The bearing room under a rotary table's spindle needs a lid that keeps grease in, also when the table stands upright. Its seat, the datum, is a flat machined face 170 mm across round a 120 mm bore. Inside, a 70 mm nut turns with the spindle and ends 6 mm above the seat. The spindle's 40 mm tail passes through and ends 7 mm below the seat; it carries an O-ring of 2.5 mm cord, centred 1.9 mm below the seat. The bearings must be greased from outside, through a bought nipple that stands 10.5 mm out. With the table flat, the machine's base lies 20 mm below the seat behind the spindle; ahead of the spindle the space below is open. Coolant splashes the underside. Speeds are those of a hand-turned table, and 40 lids are needed a year.

The lid is a C45 disc, 166 mm across and 8 mm thick, turned and blackened. It clears the base by 12 mm, and the nipple stands ahead of the spindle, over the open space.

The middle bore must run true to the spindle, or its O-ring is squeezed unevenly. A 3 mm high spigot of 119.97 mm therefore centres the lid in the housing's bore, and it still stays 3 mm short of the nut. The 40.2 mm bore leaves 0.1 mm round the tail, and its chamfered mouth leads the O-ring in.

Outside the spigot, a face groove from 125 to 133 mm diameter, 2.3 mm deep, squeezes a 3 mm cord against the seat. Four countersunk M6 screws lie outside that groove, on a 148 mm circle. The nipple's M6 thread is 45 mm from the centre, so grease enters beside the nut, whose radius is 35 mm.

CAD program (CadQuery, mm):

```python
"""Cover, as it sits under the flat table: z is up from the table's top face, so the seat lies at COVER_W; -x points ahead of the spindle."""

import cadquery as cq

SLIP = 0.03
NUT_ROOM = 120
COVER_W = -134
COVER_D = 166
NIPPLE_U = -45

COVER_SCREW_R = 74
COVER_BOTTOM, COVER_SEAL = COVER_W - 8, (125, 133, 2.3)  # face groove for an O-ring 125 x 3
COVER_TOP = COVER_W + 3
COVER_BORE = 40.2
EDGE, BORE_EDGE = 0.5, 1

inner, outer, depth = COVER_SEAL
rim, spigot, bore = COVER_D / 2, (NUT_ROOM - SLIP) / 2, COVER_BORE / 2

cover = (
    cq.Workplane("XZ")
    .polyline([
        # outside
        (rim - EDGE, COVER_BOTTOM),
        (rim, COVER_BOTTOM + EDGE),
        (rim, COVER_W - EDGE),
        (rim - EDGE, COVER_W),
        # seal groove
        (outer / 2, COVER_W),
        (outer / 2, COVER_W - depth),
        (inner / 2, COVER_W - depth),
        (inner / 2, COVER_W),
        # spigot
        (spigot, COVER_W),
        (spigot, COVER_TOP - EDGE),
        (spigot - EDGE, COVER_TOP),
        # bore
        (bore + BORE_EDGE, COVER_TOP),
        (bore, COVER_TOP - BORE_EDGE),
        (bore, COVER_BOTTOM + BORE_EDGE),
        (bore + BORE_EDGE, COVER_BOTTOM),
    ])
    .close()
    .revolve(360, (0, 0, 0), (0, 1, 0))
)

# screws
cover = (
    cover.faces("<Z").workplane(origin=(0, 0, 0))
    .polarArray(COVER_SCREW_R, 45, 360, 4)
    .cskHole(6.6, 13.5, 90)
)

# grease nipple
cover = (
    cover.faces("<Z").workplane(origin=(0, 0, 0))
    .pushPoints([(NIPPLE_U, 0)])
    .hole(6)
)

result = cover
```
